In the wheel drive of a robot vacuum cleaner, this is the middle of three gear stages. It turns freely on a fixed 3 mm steel pin, greased for life, in a closed case.

Requirements, with heights from the case's mounting face:
- Driven by an acetal pinion: 12 teeth, module 0.8, 20°, profile shift +0.35, between heights 7 and 13, with its shaft 24 mm away.
- Drives an acetal wheel: 48 teeth, module 0.8, shift −0.35, between 13.2 and 20, with its shaft 24 mm away on the opposite side.
- Reduction 4:1 at each mesh.
- Bosses round the pin end at heights 7.4 and 20.6. The previous stage's large wheel reaches up to 7.
- The driven wheel takes up to 0.9 N m and turns at 72 rpm.
- Two per robot, so 60,000 a year.

Both mating gears are acetal, so this one is nylon: unlike plastics run on each other with less wear and squeal. At 60,000 a year it is moulded in one piece.

The ratios and centres call for 48 teeth below and 12 above. The small gear is shifted by +0.35, which thickens its roots, and the large one by −0.35, which keeps the centres at 24 mm.

The driven wheel's pitch radius is 19.2 mm, so the worst tooth force is 0.9/0.0192 = 47 N. Over 6.8 mm of contact, with a form factor of 0.3, the root sees 47/(6.8 × 0.8 × 0.3) = 29 MPa, acceptable as a brief peak if the root is rounded. Sharp corners there can double the stress to about 58 MPa, beyond the 45 MPa or so at which moist nylon yields. So the small gear's roots have a radius of 0.2 mm; it fits within the 0.2 mm that the mating teeth leave free at their tips. The large wheel's teeth carry a quarter of the force, 12 N over 5 mm, which gives 12/(5 × 0.8 × 0.3) = 10 MPa, and 20 MPa even at a sharp corner. A radius of 0.1 mm is enough there, and fits the straight foot of these teeth, which is only 0.12 mm high.

The large wheel is 5 mm thick at heights 7.6 to 12.6, clear of the wheels below and above. A recess leaves a 2 mm web, which cools evenly and keeps the teeth round. The bore is 3.2 mm on the 3 mm pin and is wider over its top 3 mm to hold grease.

CAD program (FreeCAD, mm):

```python
"""Second gear."""

import math

import FreeCAD as App
import Part
from FreeCAD import Vector

THIN = 2.0
PIN_BORE = 3.2
COARSE = 0.8
SMALL_TEETH = 12
LARGE_TEETH = 48
SMALL_SHIFT = 0.35
SMALL_ROUND, LARGE_ROUND = 0.2, 0.1  # radii in the tooth roots
BACKLASH = 0.08
SECOND_ZS = (7.6, 12.6, 20.4)


def sin(degrees):
    return math.sin(math.radians(degrees))


def cos(degrees):
    return math.cos(math.radians(degrees))


def tan(degrees):
    return math.tan(math.radians(degrees))


def polar(r, angle, z):
    return Vector(r * cos(angle), r * sin(angle), z)


def rounded(before, corner, after, radius):
    """Start, middle and end of the arc that rounds a corner."""
    u = (before - corner).normalize()
    v = (after - corner).normalize()
    half = u.getAngle(v) / 2
    setback = radius / math.tan(half)
    middle = (u + v).normalize() * (radius / math.sin(half) - radius)
    return corner + u * setback, corner + middle, corner + v * setback


def teeth(module, count, shift, z0, z1, rounding, phase=0.0):
    """Makes a 20 degree involute wheel with rounded roots; phase is in pitches from a tooth on +x."""
    pitch, involute = module * count / 2, lambda a: math.degrees(math.tan(a) - a)
    base, root, tip = pitch * cos(20), pitch - (1.25 - shift) * module, pitch + (1 + shift) * module
    half = math.degrees((module * (math.pi / 2 + 2 * shift * tan(20)) - BACKLASH) / (2 * pitch)) + involute(math.radians(20))
    flank = [(r, half - involute(math.acos(base / r))) for r in (base, (base + tip) / 2, tip)]
    step = 360 / count
    edges = []
    for k in range(count):
        at = 360 * (k + phase) / count
        rising = [polar(r, at - a, z0) for r, a in flank]
        falling = [polar(r, at + a, z0) for r, a in reversed(flank)]
        root_start = polar(root, at + half, z0)
        root_end = polar(root, at + step - half, z0)
        next_tooth = polar(base, at + step - half, z0)
        first = rounded(falling[2], root_start, root_end, rounding)
        second = rounded(root_start, root_end, next_tooth, rounding)
        edges += [
            Part.Arc(*rising).toShape(),
            Part.makeLine(rising[2], falling[0]),
            Part.Arc(*falling).toShape(),
            Part.makeLine(falling[2], first[0]),
            Part.Arc(*first).toShape(),
            Part.makeLine(first[2], second[0]),
            Part.Arc(*second).toShape(),
            Part.makeLine(second[2], next_tooth),
        ]
    return Part.Face(Part.Wire(edges)).extrude(Vector(0, 0, z1 - z0))


def recess(r0, r1, z0, z1):
    """The ring cored out of a wheel, from its face at z0 down to its web at z1."""
    lean = abs(z1 - z0) * tan(2)
    corners = [(r0, z0), (r1, z0), (r1 - lean, z1), (r0 + lean, z1), (r0, z0)]
    section = Part.Face(Part.makePolygon([Vector(r, 0, z) for r, z in corners]))
    return section.revolve(Vector(0, 0, 0), Vector(0, 0, 1), 360)


def make_second_gear():
    foot, step, top = SECOND_ZS
    large = teeth(COARSE, LARGE_TEETH, -SMALL_SHIFT, foot, step, LARGE_ROUND, 0.5)
    small = teeth(COARSE, SMALL_TEETH, SMALL_SHIFT, step, top, SMALL_ROUND)
    piece = large.fuse(small).removeSplitter()
    piece = piece.cut(recess(3.6, 15.7, foot, step - THIN))
    mouth = (PIN_BORE + 0.6) / 2
    piece = piece.cut(Part.makeCone(mouth, mouth - 3 * tan(2), 3, Vector(0, 0, top), Vector(0, 0, -1)))  # holds grease
    return piece.cut(Part.makeCylinder(PIN_BORE / 2, top - foot, Vector(0, 0, foot)))


result = make_second_gear()
Part.show(result)
```
